Your part is the removable gate that keeps two battery packs from sliding out of their tray. With one screw undone, it must lift off and leave the way free.

Datum: the tray floor that the packs stand on, with x measured from the robot's centre axis.

- Packs: together they weigh 26 g. Their outer face is at x 32.2, 28 mm wide and 24 mm high, centred on y 0. Foam holds their tops.
- Tray: its floor runs out under the gate to a round tab, 7 mm across, at x 38, y 0. There it has an M2 thread 3 mm deep, starting at the datum. Its side walls stand 28.5 mm apart, centred on y 0, rise 4 mm above the datum beside the gate and end at x 33.65.
- Frame posts leave 32 mm free between them, from y −16 to 16.
- A deck above ends at x 36, so the screwdriver comes down outside it.

The robot rolls over completely, so the packs' full weight can lean on the gate. Needed: three a year.

The packs' weight is only 0.26 N, and foam holds their tops, so a low bar at their feet is enough. It is 28 mm long, as wide as the packs, and passes between the posts with 2 mm at each end. Between the tray's side walls it has 0.25 mm at each end, so they limit its length. The packs keep it from turning far about its one screw: as one end swings out, the other swings in and meets them. Its inner face stands at x 32.45, which leaves the packs 0.25 mm of play.

The bar is 2.5 mm thick and 5 mm high. A tab 7 mm wide runs out from its middle to the screw at x 38, and matches the tray's tab below. At the same 5 mm height, an M2 × 8 screw passes through and fills the 3 mm thread exactly. The hole is 2.4 mm, since printed holes come out small.

The whole gate is one flat outline raised to one height. It prints flat in PETG without supports, and a lost one is quickly replaced.

CAD program (CadQuery, mm):

```python
"""Pack gate."""

import cadquery as cq

PACK = (9, 28, 24)
PACK_XS = (18.5, 27.7)
HOLDER_PLAY = 0.25
HOLDER_HOLE = 2.4
TRAY_X = sum(PACK_XS) / 2
TRAY_ROOM = (PACK_XS[1] - PACK_XS[0] + PACK[0] + 2 * HOLDER_PLAY, PACK[1] + 2 * HOLDER_PLAY)
GATE_X, GATE_SCREW_X = TRAY_X + TRAY_ROOM[0] / 2, 38  # with the gate off, the packs slide out between the posts
GATE_T, GATE_H, GATE_TAB = 2.5, 5, 7


def gate_tab():
    """The tab that takes the gate's screw, on the tray and on the gate."""
    return (
        cq.Workplane("XY")
        .moveTo(GATE_X, -GATE_TAB / 2)
        .lineTo(GATE_SCREW_X, -GATE_TAB / 2)
        .threePointArc((GATE_SCREW_X + GATE_TAB / 2, 0), (GATE_SCREW_X, GATE_TAB / 2))
        .lineTo(GATE_X, GATE_TAB / 2)
        .close()
    )


gate = (
    cq.Workplane("XY", origin=(GATE_X, 0, 0))
    .box(GATE_T, PACK[1], GATE_H, centered=(False, True, False))
    .edges("|Z")
    .fillet(0.5)
    .union(gate_tab().extrude(GATE_H))
    .cut(cq.Workplane("XY").center(GATE_SCREW_X, 0).circle(HOLDER_HOLE / 2).extrude(GATE_H))
)

result = gate
```
